- Holds an optical encoder's light source and circuit board in line with a turning glass disc.
- Datum: its seat on the motor's rear bracket, shaft axis; heights run rearwards.
- Bracket: pilot 31.96 mm, 2 mm high; M2.5 threads at (±22, 0).
- Disc: 30 mm across, from 13 to 14 mm high, up to 4500 rpm. Its hub is 16 mm across below it.
- LED: 3 mm body with a 3.8 mm flange, put in from below, shining up at 12 mm radius and 210°. Its tip may reach 12.2 mm. Two wires must get out to the board.
- Board: 46 mm across, underside at 16.5 mm. M2 screws at 20.3 mm radius, at 30°, 150° and 270°; 2 mm dowels at 90° and 240°.
- Room: a 47.7 mm circle, and out to 27 mm along x within 6 mm of the axis.
- The light gap is 0.15 mm, so the board's height counts. Up to 94 °C.
- 30,000 a year.

Everything here hangs on the height and position of the board over the disc. One stiff casting holds both, and a shim under the disc's hub, picked for each motor, sets the light gap. Zinc fills the thin ring and slim posts well, and just the seat, the centring bore and the post tops are turned.

A ring 2 to 3 mm thick surrounds the disc, over 1 mm clear of its edge, and rises to 14 mm. Against its outside stand five posts, 5.6 mm at the foot: three tapped M2, and two reamed for the dowels. Separate dowels locate the board, so the screws need only hold it. Two ears take the M2.5 screws in the free room along x.

A lug reaches inwards at 210°, from 8 to 11 mm high, with a 3.05 mm hole for the LED. It stops 9 mm from the axis, 1 mm short of the hub's edge, and 2 mm below the disc. A 2.6 mm hole through the ring, 5.3 mm up, lets the LED's wires out below the lug.

The part in CadQuery (millimetres):

```python
"""Encoder carrier."""

import math
import cadquery as cq

SIZE = 60
CAST_DRAFT = 1.5
CORE_DRAFT = 3.5
STOCK = 0.5
LEAD_IN = 0.4
DOWEL_D = 2
DOWEL_DRILL_D = 1.8
DOWEL_PAST = 0.6
SEAT_AT = 64.5
CARRIER_PILOT_D = 32
CARRIER_PILOT_H = 2
CARRIER_SCREWS = [(22, 0), (-22, 0)]
SMALL_SCREW_HOLE_D = 2.9
CARRIER_D, CARRIER_T, EAR_D = 47, 3.5, 7.4
RING_OD, RING_ID, RING_H = 37.2, 31.8, 14
POST_R, POST_D, POST_ANGLES, POST_SCREW_D, POST_TAP_DEPTH, POST_DRILL_DEPTH = 20.3, 5.6, (30, 150, 270), 2, 5.8, 7.5
BOARD_DOWEL_ANGLES = (90, 240)
BOARD_DOWEL_IN = 4.5
TRACK_R, OPTICS_ANGLE = 12, 210
LUG_AT = 72.5
LUG_T = 3
LUG_W = 6
LED_D = 3
LED_WAY_AT = 69.8
LED_WAY_D = 2.6
BOARD_AT = 81
tan = lambda degrees: math.tan(math.radians(degrees))
polar = lambda r, degrees: (r * math.cos(math.radians(degrees)), r * math.sin(math.radians(degrees)))


def drafted(outline, z0, z1, angle):
    """The outline's solid from z0 to z1, narrowing on the way by angle."""
    wires = [outline(z0, 0), outline(z1, (z1 - z0) * tan(angle))]
    return cq.Workplane(obj=cq.Solid.makeLoft(wires, True))


def cone(d, z0, z1, angle, at=(0, 0)):
    """A round of diameter d at z0, narrowing toward z1 by angle."""
    h = z1 - z0
    return cq.Workplane(obj=cq.Solid.makeCone(d / 2, d / 2 - h * tan(angle), h, cq.Vector(*at, z0), cq.Vector(0, 0, 1)))


POSTS = [polar(POST_R, angle) for angle in POST_ANGLES]
BOARD_DOWELS = [polar(POST_R, angle) for angle in BOARD_DOWEL_ANGLES]
POST_H, LUG = BOARD_AT - SEAT_AT, LUG_AT - SEAT_AT


def base_outline(z, inset):
    """The disc with its two ears, blended by a radius of 2, drawn in by inset."""
    ear_x = CARRIER_SCREWS[0][0]
    disc_r, ear_r = CARRIER_D / 2, EAR_D / 2
    to_disc, to_ear = disc_r + 2, ear_r + 2
    # centre of the blend between disc and ear
    cx = (to_disc**2 - to_ear**2 + ear_x**2) / (2 * ear_x)
    cy = math.sqrt(to_disc**2 - cx**2)
    disc_r, ear_r = disc_r - inset, ear_r - inset
    # where the blend meets the disc and the ear
    dx, dy = cx * disc_r / to_disc, cy * disc_r / to_disc
    ex, ey = ear_x + (cx - ear_x) * ear_r / to_ear, cy * ear_r / to_ear
    return (
        cq.Workplane("XY", origin=(0, 0, z))
        .moveTo(ex, -ey)
        .threePointArc((ear_x + ear_r, 0), (ex, ey))
        .tangentArcPoint((dx, dy), relative=False)
        .threePointArc((0, disc_r), (-dx, dy))
        .tangentArcPoint((-ex, ey), relative=False)
        .threePointArc((-ear_x - ear_r, 0), (-ex, -ey))
        .tangentArcPoint((-dx, -dy), relative=False)
        .threePointArc((0, -disc_r), (dx, -dy))
        .tangentArcPoint((ex, -ey), relative=False)
        .close()
        .val()
    )


def lug_outline(z, inset):
    """The lug, round toward the axis and square in the ring's wall, drawn in by inset."""
    r, end = LUG_W / 2 - inset, TRACK_R + 5 - inset
    return (
        cq.Workplane("XY", origin=(0, 0, z))
        .moveTo(TRACK_R, -r)
        .lineTo(end, -r)
        .lineTo(end, r)
        .lineTo(TRACK_R, r)
        .threePointArc((TRACK_R - r, 0), (TRACK_R, -r))
        .close()
        .val()
    )


def carrier_core():
    return cone(CARRIER_PILOT_D - STOCK, -STOCK, LUG, 3)


def carrier_casting():
    """A ring round the disc, with two ears, posts for three screws and two dowels, and a lug for the LED. Origin on its seat."""
    casting = drafted(base_outline, -STOCK, CARRIER_T, CORE_DRAFT)
    casting = casting.union(cone(RING_OD, CARRIER_T, RING_H, CAST_DRAFT))
    for at in POSTS + BOARD_DOWELS:
        casting = casting.union(cone(POST_D, CARRIER_T, POST_H + STOCK, CAST_DRAFT, at))
    casting = casting.cut(carrier_core()).cut(cone(RING_ID, LUG, RING_H, -3))
    lug = drafted(lug_outline, LUG, LUG + LUG_T, CORE_DRAFT)
    return casting.union(lug.rotate((0, 0, 0), (0, 0, 1), OPTICS_ANGLE))


r, depth = CARRIER_PILOT_D / 2, CARRIER_PILOT_H + 0.5
machined = (
    cq.Workplane("XZ")
    .polyline([(0, depth), (r, depth), (r, LEAD_IN), (r + LEAD_IN, 0), (SIZE, 0), (SIZE, POST_H), (0, POST_H)])
    .close()
    .revolve(360, (0, 0, 0), (0, 1, 0))
)
# way for the LED's wires
led_way = (
    cq.Workplane(cq.Plane(origin=(0, 0, LED_WAY_AT - SEAT_AT), xDir=(0, 0, 1), normal=(*polar(1, OPTICS_ANGLE), 0)))
    .circle(LED_WAY_D / 2)
    .extrude(CARRIER_D)
)

carrier = (
    carrier_casting()
    .intersect(machined)
    .copyWorkplane(cq.Workplane("XY", origin=(0, 0, POST_H)))
    .pushPoints(CARRIER_SCREWS)
    .hole(SMALL_SCREW_HOLE_D)
    .pushPoints([polar(TRACK_R, OPTICS_ANGLE)])
    .hole(LED_D + 0.05)
    .pushPoints(POSTS)
    .hole(POST_SCREW_D, POST_TAP_DEPTH)
    .pushPoints(POSTS)
    .hole(POST_SCREW_D - 0.4, POST_DRILL_DEPTH - 0.5)
    # dowel holes, reamed to depth and drilled a little further
    .pushPoints(BOARD_DOWELS)
    .hole(DOWEL_D, BOARD_DOWEL_IN)
    .pushPoints(BOARD_DOWELS)
    .hole(DOWEL_DRILL_D, BOARD_DOWEL_IN + DOWEL_PAST)
    .cut(led_way)
)

result = carrier
```
